Needed: the front cover of an instrument's electronics cabinet, which also carries a touch screen. 300 a year for four years.

Datum: the middle of the cover's place on the cabinet's front sheet; x right, y up, z outwards.

- Front sheet: 2 mm steel, face at z = 0, with 3.4 mm holes at (±65, ±95). Tapping screws 2.9 × 9.5 come through from behind.
- Neighbours: a cover ends at x = -80.95 on the left. The cabinet's side is at x = 80.35 and its top at y = 109, both to be flush. A lower cover ends at y = -111.5, with its face at z = 20, also to be flush.
- Screen unit: under 0.5 kg, on the outside, held by four 2.9 mm screws from behind at (±42, -16) and (±42, 24).
- Its cable passes the sheet through a 20 mm hole at (0, -3).
- Load: finger pressure on the screen, 20 N.
- It closes an electrical enclosure: flammability V-0.

The cover is a shallow tray with hidden fixings, rounded edges and holes all in one direction. That suits a simple two-part mould, in flame-retardant ABS.

It is 160.7 by 218 mm and 20 mm deep, which leaves a joint of 0.6 mm on the left and 2.5 mm below, and is flush with the cabinet's side and top. Walls are 2.5 mm, with 1 degree of draft on the sides, 3 mm corners and 2 mm round the face.

Four bosses at (±65, ±95) take the tapping screws in 2.3 mm pilot holes. They are only 6 mm across at the foot and barely thicker at the root, to limit sink marks on the visible face. They stand 0.2 mm past the rim, so the cover bears on its bosses and the rim can't rock on an uneven sheet.

Four 3.4 mm holes pass the screen unit's screws, and a 20 mm hole lines up with the sheet's for the cable. The screen covers all five.

The part in FreeCAD (millimetres):

```python
"""Upper front."""

import math

import FreeCAD as App
import Part
from FreeCAD import Vector

CLEAR = {2.5: 2.9, 3: 3.4, 4: 4.5, 5: 5.5, 6: 6.6}
TAPPING_PILOT = 2.3  # for 2.9 tapping screws in ABS


def grid(dx, dy, centre=(0, 0)):
    return [(centre[0] + i * dx / 2, centre[1] + j * dy / 2) for i in (-1, 1) for j in (-1, 1)]


X_RIGHT = 248
Y_FRONT = 122
Y_SEAM = 142
Z_UPPER = 239
Z_TOP = 457
X_FASCIA = 87
SMALL_LOOM_HOLE = 20
WALL = 2.5  # of the mouldings
FRONT_DEPTH, FRONT_H, FRONT_Z = Y_SEAM - Y_FRONT, Z_TOP - Z_UPPER, (Z_TOP + Z_UPPER) / 2
DOOR_W = X_RIGHT - X_FASCIA - 0.3
DOOR_BOSSES = grid(130, 190)
WEDGE_Z = 302
WEDGE_BOSSES = grid(84, 40, (0, 50))
DISPLAY_LEAD_Z = 345


def disc(d, z0, z1, at=((0, 0),)):
    return [Part.makeCylinder(d / 2, abs(z1 - z0), Vector(x, y, min(z0, z1))) for x, y in at]


def taper(d0, d1, z0, z1, at=((0, 0),)):
    return [Part.makeCone(d0 / 2, d1 / 2, z1 - z0, Vector(x, y, z0)) for x, y in at]


def rounded_rectangle(w, h, r, z):
    x, y = w / 2 - r, h / 2 - r
    corners = [(x, y, 0), (-x, y, 90), (-x, -y, 180), (x, -y, 270)]
    arcs = [Part.makeCircle(r, Vector(cx, cy, z), Vector(0, 0, 1), a, a + 90) for cx, cy, a in corners]
    edges = []
    for arc, following in zip(arcs, arcs[1:] + arcs[:1]):
        start = arc.valueAt(arc.LastParameter)
        end = following.valueAt(following.FirstParameter)
        edges += [arc, Part.makeLine(start, end)]
    return Part.Wire(edges)


def drafted_box(w, h, r, z0, z1, draft=1, edge=0):
    """A rounded box that narrows from z0 to z1, where its edge may be rounded."""
    inset = (z1 - z0) * math.tan(math.radians(draft))
    box = Part.makeLoft(
        [
            rounded_rectangle(w, h, r, z0),
            rounded_rectangle(w - 2 * inset, h - 2 * inset, r - inset, z1),
        ],
        True,
        True,
    )
    if edge:
        box = box.makeFillet(edge, [e for e in box.Edges if abs(e.CenterOfMass.z - z1) < 0.001])
    return box


def pilots(points, z0, z1):
    return taper(TAPPING_PILOT, TAPPING_PILOT - (z1 - z0) / 50, z0, z1, points)


def bosses(shape, points, z0, z1):
    """Screw bosses that hang from z1 down to z0, with their pilot holes."""
    shape = shape.fuse(taper(6, 6 + (z1 - z0) / 40, z0, z1 + 0.5, points)).removeSplitter()
    return shape.cut(pilots(points, z0, z1))


RIM_GAP = 0.2  # the fronts bear on their bosses


def front_body(width):
    return drafted_box(width, FRONT_H, 3, RIM_GAP, FRONT_DEPTH, edge=2)


def front_tray(width, points):
    tray = front_body(width)
    tray = tray.cut(
        drafted_box(width - 2 * WALL, FRONT_H - 2 * WALL, 1.4, RIM_GAP, FRONT_DEPTH - WALL, edge=0.8)
    )
    return bosses(tray, points, 0, FRONT_DEPTH - WALL)


front = front_tray(DOOR_W, DOOR_BOSSES)
front = front.cut(disc(CLEAR[3], 0, FRONT_DEPTH, [(x, y + WEDGE_Z - FRONT_Z) for x, y in WEDGE_BOSSES]))
front = front.cut(disc(SMALL_LOOM_HOLE, 0, FRONT_DEPTH, [(0, DISPLAY_LEAD_Z - FRONT_Z)]))

result = front
Part.show(result)
```
